Each thumb stick on our remote needs a cover that tilts with the lever and hides the mechanism. Take the stick's pivot as the datum, z outward.

The lever is a 2.4 mm round pin that ends at z 11.5. It tilts 25° each way about two crossed axes. The case opening around it narrows to 23 mm between z 8 and 8.7 and widens below, to 24.5 at its lower edge at z 6.7. The stick's body is 14 mm square up to z 3.5, with side housings that reach 9.5 mm from the pivot up to z 3. The board lies at z -6. A thumb knob with a 3.1 mm blind bore, 3.3 deep, is glued on top with its underside at z 18.5.

The cover must turn with the lever, must not pull out through the opening, and must leave the stick free to centre on its light spring. Two per remote, 400,000 a year.

Only a sphere centred on the pivot keeps the same gap to the case while it tilts. So the cover is a dome of 13.6 mm radius with a 1.1 mm wall, moulded in ABS.

The skirt runs 79° down from the pole. At rest its rim is over 26 mm across, wider than the 23 mm opening, so the case holds it on the lever. At 25° about one axis, one side of the rim drops to 3.3 mm below the pivot, still clear of the board. The other side rises level with the lip of the opening, so little of the inside shows.

In a corner, at 25° about both axes, the lever leans 34.8°. The high side of a 76° skirt would rise there to z 10.2, 1.5 mm above the 23 mm neck, and a gap of up to 2.5 mm would show the mechanism. At 79° it rises to z 9.7, and the low side drops to z -5.5, which clears the board by 0.5 mm and leaves no room for a longer skirt.

That alone still leaves a gap of 2 mm. So I ask the case's designer to carry the neck on from 23 mm at z 8 to 20.4 mm at z 9.6, and to flare it open from there. The inside is then hidden up to a lean of 30°, and in the corner itself a slit of 0.7 mm is left. To close that too, the neck would have to reach in to 19 mm, where the leaning stem strikes it; at 20.4 mm the stem passes 0.5 mm away. The lead engineer has to choose: accept the slit, or have the lever stopped at a lean of 30°, which is 21° about each axis in a corner.

A stem in the middle takes the lever in a 2.36 mm bore, 5.3 mm deep, for a light press fit. Stem and bore start at z 6.2. A foot at z 5.6 would give 5.9 mm of grip, but in a corner it would dip to z 3.3 and strike the stick's body, which stands up to z 3.5. From z 6.2 it dips to z 3.8, and clears the body by 0.3 mm.

The bore goes on above the lever at 1.9 mm, to keep the stem from being a thick lump that sinks. If it stopped at z 16, it would leave 2.5 mm of solid stem about 4.5 mm thick under the knob. So it runs on to z 20 with 2° of draft, which leaves the spigot a wall of 0.8 mm. At z 18.5 the stem steps to a 3 mm spigot with a tapered tip, which seats the knob. All of it leaves the mould along the stem.

The model, in CadQuery:

```python
"""Stick dome. About the stick's pivot; the case opening keeps it on its lever.
STICK_Z (the pivot) and KNOB_Z (the knob's ends) are heights from the case's seam."""

from math import cos, radians, sin, sqrt, tan
import cadquery as cq

GRIP = 0.04
STICK_Z = 1
DOME_R = 13.6
KNOB_Z = (19.5, 26)
DOME_SKIRT = 79                  # degrees from its pole; in a corner the rim clears the board by 0.5
STEM_FOOT = 6.2                  # in a corner it clears the stick's body by 0.3


def turned(profile):
    """A profile of (radius, height) revolved about the Z axis."""
    return cq.Workplane("XZ").polyline(profile).close().revolve(360, (0, 0, 0), (0, 1, 0))


top = KNOB_Z[1] - STICK_Z - 3
inner_r = DOME_R - 1.1
rim_z = DOME_R * cos(radians(DOME_SKIRT))
diagonal = sin(radians(45))

shell = (
    cq.Workplane("XZ")
    .moveTo(0, inner_r)
    .threePointArc((inner_r * diagonal, inner_r * diagonal), (sqrt(inner_r**2 - rim_z**2), rim_z))
    .lineTo(DOME_R * sin(radians(DOME_SKIRT)), rim_z)
    .threePointArc((DOME_R * diagonal, DOME_R * diagonal), (0, DOME_R))
    .close()
    .revolve(360, (0, 0, 0), (0, 1, 0))
)

stem = turned([
    (0, STEM_FOOT), (2.25, STEM_FOOT), (2.4, DOME_R - 0.8),
    (2.2, KNOB_Z[0] - STICK_Z), (1.5, KNOB_Z[0] - STICK_Z),
    (1.5, top - 0.6), (1.2, top - 0.3), (0, top - 0.3),
])

# cores the stem up into the spigot
bore_r = (2.4 - GRIP) / 2
core = turned([
    (0, STEM_FOOT), (bore_r, STEM_FOOT), (bore_r, 11.5),
    (1.9 / 2, 11.5), (1.9 / 2 - (20 - 11.5) * tan(radians(2)), 20), (0, 20),
])

result = shell.union(stem).cut(core)
```
